A battery gauge with eight lamps sits on a robot's deck, and it needs a housing that takes knocks, dust and light splashes. Datum: the deck's top face, at the gauge's centre.

The deck has clearance holes for M2.5 screws from below at (0, ±21.75). A grommet at (7, 0), 9 mm across, stands 1 mm up.

The circuit board measures 24.4 x 36.4 x 1 mm with 2 mm corners, and its underside belongs at z = 2.2. It has two holes for M2 screws at (8.5, ±14.5), and no components in the corners round them, beyond x = 5 and y = ±11. Elsewhere they stand up to 4.5 mm above it. The lamps are 2.9 mm across, in a row at x = -6.5 from y = 10.3 to -16.3, pitch 3.81. Their tips are at z = 10.5 and must show from the side as well.

Keep within 40 x 60 mm, so that screws nearby stay free. 100 a year.

At 100 a year I mill this from black acetal plate, in two set-ups and without a mould. The plastic takes knocks and can be tapped directly.

Outside it is 28 x 49 x 9.5 mm, so the lamp tips stand 1 mm proud of the top. The lamp holes are 3.1 mm, which leaves 0.1 mm round each lamp. Those gaps aren't sealed, so the housing alone doesn't meet the need for dust and splashes: both can reach the board through eight open rings 0.1 mm wide, and on a bare board they could corrode or short the joints. I therefore ask the board's designer for a clear conformal coating, about 0.05 mm thick, on both sides, over all joints and up the lamps' legs, once the board is soldered and before it is fitted. The dust and light splashes that get in then lie on the coating and not on live metal. The lamps' bodies stay bare, as a coating would halve the gap round them.

From below, a pocket of 25 x 37 mm takes the board with 0.3 mm to spare on each side. It is 3.2 mm deep, so the board's top face stops against two posts left standing in the corners. Between them the pocket goes on to 8 mm, which gives components 4.8 mm and leaves a 1.5 mm roof.

The posts are tapped M2, with holes that end 1 mm below the top. The long ends are 6 mm thick and carry the M2.5 threads for the screws from below. The tapped holes go right through.

CAD program (build123d, mm):

```python
"""Gauge housing."""

import math
from build123d import *

GAUGE = (28, 49, 9.5)
GAUGE_SCREW_PITCH = 43.5
GAUGE_ROOM = (25, 37, 2)
GAUGE_ROOF = 1.5
GAUGE_BOARD_T = 1
GAUGE_BOARD_Z = 2.2
GAUGE_POSTS = [(8.5, -14.5), (8.5, 14.5)]
GAUGE_POST_W = 6
GAUGE_POST_HOLE = 5.3
LED_HOLE = 3.1
LED_PITCH = 3.81
LED_ROW = (-6.5, -3)
LEDS = [(LED_ROW[0], LED_ROW[1] + (3.5 - i) * LED_PITCH) for i in range(8)]  # two red, three yellow, three green
UP = (Align.CENTER, Align.CENTER, Align.MIN)


def gauge_upper_room():
    """Room for the parts on the gauge board, between the two posts that carry it."""
    with BuildSketch() as room:
        RectangleRounded(*GAUGE_ROOM)
        for x, y in GAUGE_POSTS:
            with Locations((x + GAUGE_POST_W / 2, y + math.copysign(GAUGE_POST_W / 2, y))):
                RectangleRounded(2 * GAUGE_POST_W, 2 * GAUGE_POST_W, GAUGE_ROOM[2], mode=Mode.SUBTRACT)
        walls = [v for v in room.vertices() if v.X > 0 and (abs(v.X - GAUGE_ROOM[0] / 2) < 0.01 or abs(abs(v.Y) - GAUGE_ROOM[1] / 2) < 0.01)]
        fillet(walls, GAUGE_ROOM[2])
    return room.sketch


upper, board_top = gauge_upper_room(), GAUGE_BOARD_Z + GAUGE_BOARD_T
with BuildPart() as housing:
    Box(*GAUGE, align=UP)
    with BuildSketch():
        RectangleRounded(*GAUGE_ROOM)
    extrude(amount=board_top, mode=Mode.SUBTRACT)
    extrude(upper, GAUGE[2] - GAUGE_ROOF, dir=(0, 0, 1), mode=Mode.SUBTRACT)
    with Locations(*LEDS):
        Hole(LED_HOLE / 2)
    with GridLocations(0, GAUGE_SCREW_PITCH, 1, 2):
        Hole(2.5 / 2)  # tapped M2.5
    with Locations(*GAUGE_POSTS):
        Cylinder(2 / 2, board_top + GAUGE_POST_HOLE, align=UP, mode=Mode.SUBTRACT)  # tapped M2

result = housing.part
```
